- Job: tie together the inner ends of two guide rods, inside the hollow arm of a track-gauge trolley. The rods slide along y, and this piece moves with them.
- Datum: midway between the rods, z up.
- Rods: 12 mm diameter at x = ±24 mm, ends tapped M6.
- A fixed position sensor, 13 mm in diameter, lies on the datum axis. The piece travels along it without touching.
- A pull wire is attached at x = 0, z = −21, and a damper rod with an M4 thread at x = −16, z = −25.
- Arm's inside: x ±37.5, z from −37.5 to +17.5.
- Load: up to 61 N through the wire. At the end of the outward stroke the piece stops the slide against a flat housing.
- Damp air. 20 a year.

All four connections lie in one plane, so a flat plate does the job: 6 mm 5052, laser cut, then drilled and tapped.

Strength hardly matters. Taking 61 N at the middle of the 48 mm between the rods gives 0.73 Nm. With the sensor and wire holes taken out, 26 mm of height remain, or 156 mm³, and the stress is 5 MPa. The wire also pulls 21 mm below the rods, which bends the plate the other way by 1.28 Nm. On the rods' line 36.8 mm of width remain between the holes, or 221 mm³, and that stress is 6 MPa. Even added together the two stay under 11 MPa, which is little for 5052. The thickness comes from the threads instead: 6 mm holds more than eight turns of M4, for the wire's end and the damper rod.

The rods are screwed on through 6.6 mm holes. A 16 mm hole, centred 1 mm low, lets the sensor through with 0.5 mm of air above it and more elsewhere. The screws' 0.3 mm of play could cut that to 0.2 mm, so the plate is held up while they are tightened. The outline is 66 × 46 mm with cut-off lower corners, and clears the arm by 4.5 mm on every side. The flat face toward the housing is the stop. Tumbling and anodising finish it.

The part in OpenSCAD (millimetres):

```openscad
// Yoke.

$fn = 96;

DAMPER_AT = [-16, 70];
ROD_X = 24;
ROD_Z = 95;
YOKE_T = 6;
YOKE_WIRE = 21;
POT_D = 13;
SIDES = [-1, 1];
CLEAR_6 = 6.6;

function xy(p) = [p[0], p[1]];
function unit(v) = v / norm(v);

// Centre of the arc with radius r that rounds corner p between a and b.
function arc_centre(a, p, b, r) =
    let (u = unit(a - p), v = unit(b - p))
    p + r * (u + v) / abs(cross(u, v));

// A closed, convex outline; a third number rounds that corner.
module outline(points) {
    n = len(points);
    hull()
        for (i = [0 : n - 1])
            translate(arc_centre(xy(points[(i + n - 1) % n]), xy(points[i]),
                                 xy(points[(i + 1) % n]), points[i][2]))
                circle(r = points[i][2]);
}

// Extrudes a sketch in (x, z).
module along_y(span) {
    translate([0, span[1], 0])
        rotate([90, 0, 0])
            linear_extrude(height = span[1] - span[0])
                children();
}

module holes(points, d) {
    for (p = points)
        translate(p)
            circle(d = d);
}

module yoke() {
    along_y([-YOKE_T, 0])
        difference() {
            outline([[-33, 13, 8], [-33, -14, 8], [-22, -33, 5],
                     [22, -33, 5], [33, -14, 8], [33, 13, 8]]);
            holes([for (s = SIDES) [s * ROD_X, 0]], CLEAR_6);
            holes([[0, -1]], POT_D + 3);
            holes([[0, -YOKE_WIRE], [DAMPER_AT[0], DAMPER_AT[1] - ROD_Z]], 4);
        }
}

yoke();
```
